In a small solenoid, flux must cross from a sheet-steel yoke through a non-magnetic tube into the plunger. The yoke's edge alone is too short for this, so a part is needed to widen the crossing. Heights are from the yoke's inner face.

- Tube: 8 mm outside. The plunger inside is 6.8 mm, with a relieved band from 4.4 to 6.8 mm.
- Yoke leg: 2 mm thick, 14 mm wide, with an 8.2 mm hole.
- The coil's plastic former stands on this part at 0.8 mm. Its bore is at least 9.35 mm, up to a step at 10.8 mm.
- The fixed pole's face is at 16.1 mm; flux must not jump straight to it.
- Flux: about 20 µWb.
- Outside the gas, indoors, 0 to 50 °C.
- 2,000 pieces a year.

The crossing is a ring gap of 0.65 mm between plunger and sleeve bore, and its resistance falls as it gets longer. The 2 mm yoke edge gives about 47 mm² of it. A 10 mm sleeve, less the 2.4 mm relieved band, gives about 178 mm².

It stops at 10 mm, 0.8 mm short of the step in the former and 6.1 mm below the pole, so the flux takes the plunger.

The bore is 8.1 mm, an easy slide on the tube. With 9.3 mm outside, the wall is 0.6 mm and its section 16.4 mm². The full 20 µWb makes 1.2 T there, below the saturation of mild steel.

A flange 13.5 mm across and 0.8 mm thick lies flat on the yoke to collect the flux. The former presses it down, so it needs no fixing.

Free-cutting steel turns quickly and carries flux well enough for this short path. Zinc plating keeps it from rusting.

The part in FreeCAD (millimetres):

```python
"""Flux sleeve."""

import FreeCAD as App
import Part
from FreeCAD import Vector

LEAD = 0.3
SLEEVE_ID, SLEEVE_OD, SLEEVE_L, SLEEVE_FLANGE, SLEEVE_FLANGE_T = 8.1, 9.3, 10, 13.5, 0.8


def turned(profile):
    """Revolves an outline of (diameter, z) about z."""
    points = [Vector(0, 0, profile[0][1])]
    points += [Vector(d / 2, 0, z) for d, z in profile]
    points += [Vector(0, 0, profile[-1][1]), points[0]]
    section = Part.Face(Part.makePolygon(points))
    return section.revolve(Vector(0, 0, 0), Vector(0, 0, 1), 360)


SLEEVE_OUTLINE = [(SLEEVE_FLANGE, 0), (SLEEVE_FLANGE, SLEEVE_FLANGE_T), (SLEEVE_OD, SLEEVE_FLANGE_T), (SLEEVE_OD, SLEEVE_L - LEAD), (SLEEVE_OD - 2 * LEAD, SLEEVE_L)]

sleeve = turned(SLEEVE_OUTLINE)
bore = Part.makeCylinder(SLEEVE_ID / 2, SLEEVE_L + 2, Vector(0, 0, -1))

result = sleeve.cut(bore)
Part.show(result)
```
